- Closes the top of a quadcopter's camera cage, ties its two sides together and carries an optional action camera.
- Datum: centre line, and the line through the two rear screws; y is positive to the rear, in the plane of the roof.
- Cage sides: 6 mm thick, centred at x = ±17, with M2.5 threads at y = 0 and y = −18.3.
- Action camera: 120 g, held by a strap 18 mm wide and 1.5 mm thick that loops under this part. At 12 g it loads the part with 14 N.
- Below: a video camera 26 mm wide, whose case comes within 1.4 mm of the underside when nearly level.
- Outdoor use, with crashes.
- Quantity: 1,500 a year.

A flat cover with holes is cheapest routed from sheet. Phenolic laminate is strong enough here and needs no mould.

The sheet is 1.5 mm thick and 40 mm wide, flush with the outer faces of the cage sides. Four 2.7 mm holes clear the M2.5 screws. Two slots of 20 × 1.8 mm take the strap. They lie at x = ±13, just inside the cage sides, so the strap drops past their inner faces and runs flat under the roof, above the video camera. When nearly level, the camera's case squeezes it by about 0.1 mm.

Four triangular vents leave about 9 mm of web across the weakest line. With the 14 N taken as a point load in the middle, half of it acts 12.5 mm from the screws: 88 N mm / 3.5 mm³ = 25 MPa, about a quarter of the laminate's strength. The front edge is set back 2 mm over its middle 18 mm.

CAD program (CadQuery, mm):

```python
"""Roof."""

import math
import cadquery as cq

M25_CLEAR = 2.7
NOOK = 0.85  # least inside radius of the routed plates
ROOF_T = 1.5
CAGE_T, CAGE_X = 6, 17
ROOF_PITCH, ROOF_REAR, ROOF_FRONT, ROOF_BAY = 18.3, 3.5, -25, (18, 2)
ROOF_SLOT_X, ROOF_SLOT = 13, (20, 1.8)
ROOF_VENT_X, ROOF_VENT_Y, ROOF_VENT = 3.6, (-3.3, -17.2), (5.6, 11)


def both(points):
    return [(side * x, y) for x, y in points for side in (1, -1)]


def symmetric(*corners):
    """An outline from the corners of its +x half."""
    return [*corners, *[(-x, y) for x, y in reversed(corners)]]


ROOF_HOLES = both([(CAGE_X, 0), (CAGE_X, -ROOF_PITCH)])

half, (bay, deep), (wide, long) = CAGE_X + CAGE_T / 2, ROOF_BAY, ROOF_VENT
roof = (
    cq.Workplane("XY")
    .polyline(symmetric((bay / 2, ROOF_FRONT + deep), (bay / 2 + deep, ROOF_FRONT), (half, ROOF_FRONT), (half, ROOF_REAR)))
    .close()
    .extrude(ROOF_T)
)
roof = roof.edges("|Z").edges("not >Y").fillet(2)
roof = roof.edges("|Z").edges(">Y").fillet(2.5)

roof = (
    roof.faces(">Z")
    .workplane(origin=(0, 0, 0))
    .pushPoints(both([(ROOF_SLOT_X, -ROOF_SLOT[0] / 2)]))
    .slot2D(*ROOF_SLOT, angle=90)
    .cutThruAll()
)

for x, y in both([(ROOF_VENT_X, y) for y in ROOF_VENT_Y]):
    vent = (
        cq.Workplane("XY")
        .polyline([(x, y - long / 2), (x + math.copysign(wide, x), y), (x, y + long / 2)])
        .close()
        .extrude(ROOF_T)
        .edges("|Z")
        .fillet(NOOK)
    )
    roof = roof.cut(vent)

roof = roof.faces(">Z").workplane(origin=(0, 0, 0)).pushPoints(ROOF_HOLES).hole(M25_CLEAR)

result = roof
```
